This part is the upright wall that closes one end of a driverless platform and goes round both its corners. It gets the knocks of daily traffic.

It stands between two flat steel plates, 93 mm apart. Both follow the platform's outline, 970 mm wide with corners of R 45. The side covers start 85 mm behind the end face and need a visible gap of 3 mm.

Two plastic windows are glued in from behind. From the middle of the end and the lower plate's top face, their centres are at y = −215 and y = +280, both at z = 46. The panes measure 109 × 67 and 239 × 67 mm, with corners of R 11.5. Each stands 2 mm proud of a 7.5 mm lip and must finish flush.

Two per platform, 200 a year.

The windows set the thickness: panes that stand 2 mm proud finish flush only in 2 mm sheet. I use DC01, which bends easily and takes a knock better than plastic. It also welds to the steel plates above and below.

One strip, 93 mm high, goes round the end without a joint. Its two corners are bent to 43 mm inside, so the outside meets the plates' R 45. The legs end 82 mm behind the end face, which leaves the 3 mm gap.

Both openings are laser-cut in the flat: 110 × 68 and 240 × 68 mm, with corners of R 12. That gives the panes 0.5 mm all round. The wide one ends at y = 400 mm, and the bend begins at 440, so its lip lies on flat metal. About 12 mm of steel remains above and below each opening.

The model, in CadQuery:

```python
"""End band. The origin lies on the floor under the platform's middle: the end face is at x = -750, and the lower plate's top face at z = 212.
Seen from outside, +y is on the left."""

import cadquery as cq

LENGTH, WIDTH, CORNER_R = 1500, 970, 45
SLOT_Z = 210
BAND_Z = 307
SHEET = 2
PANEL_X, PANEL_GAP = 665, 3  # where side panels meet end panels
WINDOW_W, WINDOW_H, WINDOW_R, FITTING_Z = 110, 68, 12, 258
END_WINDOW_Y = 215
WIDE_WINDOW_Y = 280
WIDE_WINDOW_W = 240

X = LENGTH / 2
END_X, ROLL_R = PANEL_X + PANEL_GAP, CORNER_R - SHEET
END_FACE = cq.Plane(origin=(-X, 0, FITTING_Z), xDir=(0, -1, 0), normal=(-1, 0, 0))


def end_block(inset, radius):
    """A block as high as the band, inset from its outer face, with the two end corners rounded."""
    return (
        cq.Workplane("XY", origin=(-X + inset, 0, SLOT_Z + SHEET))
        .box(X - inset - END_X, WIDTH - 2 * inset, BAND_Z - SLOT_Z - 2 * SHEET, centered=(False, True, False))
        .edges("|Z and <X")
        .fillet(radius)
    )


def window(y, width):
    return (
        cq.Workplane(END_FACE)
        .center(y, 0)
        .rect(width, WINDOW_H)
        .extrude(-SHEET)
        .edges("|X")
        .fillet(WINDOW_R)
    )


band = (
    end_block(0, CORNER_R)
    .cut(end_block(SHEET, ROLL_R))
    .cut(window(END_WINDOW_Y, WINDOW_W))
    .cut(window(-WIDE_WINDOW_Y, WIDE_WINDOW_W))
)

result = band
```
